- Carries the thumb's push, up to 30 N, down the back of a pipette to the sleeve that throws off the tip. Travel 12 mm. Blue.
- Datum: Z from the handle's lower end; X from the piston's axis, negative to the back.
- Room: from X -10 (X -13.3 within Y ±3.5, Z 26 to 64, where the counter's pinions turn) back to the cover's crowned inner face, in the middle X -16 at Z 0 and -17.7 at Z 100, about 1 mm less at Y ±5.6; 13.6 mm wide. From Z 87.2 up the handle has a round wall, radius 10.6 about the piston's axis, that stands out to X -10.6. The cover's top edge, at Z 100.5, may serve as a stop. Above it the back is open.
- Sleeve: flange top at Z 2 takes the push. A post on it, 4 mm wide, has a barb reaching back to X -15.6, Z 14 to 18. A 3 mm pin at Z 10 must free it.
- Handle ledge: 4.6 mm wide, Z 87.4 to 90.9, back to X -15.3.
- Spring on the ledge: 4.8 mm across, at X -13.2, 24.6 mm long at rest.

The load is small but the way is long, so I make the rod a channel, open to the front, with 1.3 mm walls. Along the rod 30 N gives 1.7 MPa on about 18 mm²; the pad's overhang adds bending, to be tested. Polypropylene slides in the handle, takes the colour, and is moulded in one pull toward the open side.

The thumb pad's underside is at Z 112.5, 12 mm above the cover's edge, so the cover ends the travel. The pad reaches back to X -26 and slopes 7°, with rounded edges.

Inside the channel two ribs, 5.4 mm apart, guide the spring, which pushes up at Z 115.5. A cross wall comes to rest under the ledge, so the pusher stays in even with the sleeve off.

The lower end stands on the sleeve's flange and pushes it directly. The barb snaps into a window with 0.2 mm of play and carries only the sleeve's weight. A 3.2 mm hole at Z 10 lets the pin through.

CAD program (FreeCAD, mm):

```python
"""Ejector pusher."""

from math import radians, sqrt, tan

import FreeCAD as App
import Part
from FreeCAD import Vector

DRAFT = 0.6
LEAN = tan(radians(DRAFT))
PLAY = 0.2
HALF = 12
SEAM_X = -10
COVER_H = 100.5
WALL = 1.6
BACK_X = -17.6
BACK_SLOPE = 0.017
RELEASE_D = 3.2
RELEASE_Z = 10
STOP_Z = 87
BULGE_R = 10.6  # the handle's round wall, from Z 87.2 up
LEDGE_Z = 87.4
LEDGE_W = 4.6
ROD_Z = 2
POST_X = -14
POST_W = 4
LATCH_Z = 14
LATCH_L = 4
LATCH_PLAY = 0.2
ROD_HALF, ROD_BACK_HALF, ROD_CROWN, ROD_WALL, ROD_EDGE, ROD_GAP = 6.5, 5.6, 1.2, 1.3, 1.2, 0.3
PAD_Z, PAD_T, PAD_END_X, PAD_HALF, PAD_END_HALF, PAD_R, PAD_EDGE, PAD_ANGLE = 112.5, 5.6, -26, 7.8, 6.5, 4, 1.1, 7
EJECT_SEAT_Z = 115.5
RIB_T = 1
PAD_SLOT = 1.6

front = SEAM_X - ROD_GAP


def outline(half, *points):
    """A closed outline in the XZ plane, extruded by half to each side."""
    corners = [Vector(x, -half, z) for x, z in points]
    return Part.Face(Part.makePolygon(corners + corners[:1])).extrude(Vector(0, 2 * half, 0))


def drafted_block(y, z, width, height, depth, lean):
    """A block from the front plane backwards, centred on y and standing on z, that widens by the lean."""
    wires = []
    for x, grow in ((front, 0), (front - depth, depth * lean)):
        y0, y1 = y - width / 2 - grow, y + width / 2 + grow
        z0, z1 = z - grow, z + height + grow
        wires.append(Part.makePolygon([Vector(x, y0, z0), Vector(x, y1, z0), Vector(x, y1, z1),
                                       Vector(x, y0, z1), Vector(x, y0, z0)]))
    return Part.makeLoft(wires, True, True)


def back_x(z):
    return BACK_X - BACK_SLOPE * z


def rod_section(z, wall=0.0):
    """The pusher's outside, or with a wall its channel: flat front, sloping sides, crowned back."""
    half = ROD_HALF - wall
    apex = back_x(z) + WALL + ROD_GAP + PLAY / 2 + wall
    crown = ROD_CROWN - wall / 3
    edge_r = ROD_EDGE - wall / 2
    corner = Vector(apex + crown, ROD_BACK_HALF - wall, z)
    front_corner = Vector(front, half, z)

    # Rounded corner between the crown and the side
    crown_r = (corner.y ** 2 + crown ** 2) / (2 * crown)
    crown_centre = Vector(apex + crown_r, 0, z)
    along = (front_corner - corner).normalize()
    inward = Vector(along.y, -along.x, 0)
    start = corner + inward * edge_r - crown_centre
    b = start.dot(along)
    t = -b - sqrt(b ** 2 - start.dot(start) + (crown_r - edge_r) ** 2)
    on_side = corner + along * t
    centre = on_side + inward * edge_r
    on_crown = crown_centre + (centre - crown_centre) * (crown_r / (crown_r - edge_r))
    middle = centre + (on_side + on_crown - centre * 2).normalize() * edge_r

    def other(p):
        return Vector(p.x, -p.y, p.z)

    curves = [
        Part.Arc(on_crown, Vector(apex, 0, z), other(on_crown)),
        Part.Arc(other(on_crown), other(middle), other(on_side)),
        Part.LineSegment(other(on_side), other(front_corner)),
        Part.LineSegment(other(front_corner), front_corner),
        Part.LineSegment(front_corner, on_side),
        Part.Arc(on_side, middle, on_crown),
    ]
    return Part.Wire([c.toShape() for c in curves])


# Thumb pad
plan = Part.makePolygon([
    Vector(front, PAD_HALF, PAD_Z),
    Vector(PAD_END_X, PAD_END_HALF, PAD_Z),
    Vector(PAD_END_X, -PAD_END_HALF, PAD_Z),
    Vector(front, -PAD_HALF, PAD_Z),
    Vector(front, PAD_HALF, PAD_Z),
])
pad = Part.Face(plan).extrude(Vector(0, 0, PAD_T))
pad = pad.makeFillet(PAD_R, [e for e in pad.Edges
                             if e.CenterOfMass.x < PAD_END_X + 0.1 and e.BoundBox.ZLength > PAD_T / 2])
reach = front - PAD_END_X
side = outline(HALF, (front, PAD_Z), (front, PAD_Z + PAD_T),
               (PAD_END_X - 1, PAD_Z + PAD_T - (reach + 1) * tan(radians(PAD_ANGLE))),
               (PAD_END_X - 1, PAD_Z + (reach + 1) * LEAN))
pad = pad.common(side)
pad = pad.makeFillet(PAD_EDGE, [e for e in pad.Edges
                                if e.CenterOfMass.x < front - 1 and e.BoundBox.ZLength < PAD_T / 2])

# Channel, with two ribs that guide the spring, and a cross wall that stops under the handle's ledge
rod = Part.makeLoft([rod_section(z) for z in (ROD_Z, PAD_Z + 1)], True, True)
pusher = pad.fuse(rod).removeSplitter()
channel = Part.makeLoft([rod_section(z, ROD_WALL) for z in (0, EJECT_SEAT_Z)], True, True)
rib_y = (LEDGE_W + 4 * PLAY + RIB_T) / 2
ribs = [drafted_block(y, STOP_Z, RIB_T, PAD_Z + PAD_T - STOP_Z, ROD_HALF, LEAN) for y in (-rib_y, rib_y)]
cross_wall = drafted_block(0, LEDGE_Z - ROD_WALL, 2 * ROD_HALF, ROD_WALL, ROD_HALF, LEAN)
channel = channel.cut(cross_wall.multiFuse(ribs).removeSplitter())
pusher = pusher.cut(channel)
slot = drafted_block(0, EJECT_SEAT_Z - PAD_SLOT, 2 * (ROD_BACK_HALF - ROD_WALL), PAD_SLOT,
                     front - (PAD_END_X + PAD_R + 1), -LEAN)
pusher = pusher.cut(slot)
pusher = pusher.cut(Part.makeCylinder(BULGE_R + ROD_GAP, COVER_H, Vector(0, 0, COVER_H / 2)))

# For the sleeve's latch: a lead-in, a hole for the pin that frees it, and a window for its barb
lead = outline(POST_W / 2 + PLAY, (POST_X - ROD_WALL, ROD_Z), (POST_X, ROD_Z), (POST_X, ROD_Z + 2 * ROD_WALL))
pusher = pusher.cut(lead)
release = Part.makeCylinder(RELEASE_D / 2, 2 * POST_W, Vector(BACK_X - POST_W, 0, RELEASE_Z), Vector(1, 0, 0))
pusher = pusher.cut(release)
window = Part.makeBox(2 * POST_W, POST_W + 2 * PLAY, LATCH_L,
                      Vector(BACK_X - POST_W, -POST_W / 2 - PLAY, LATCH_Z - LATCH_PLAY))
pusher = pusher.cut(window)

result = pusher.removeSplitter()
Part.show(result)
```
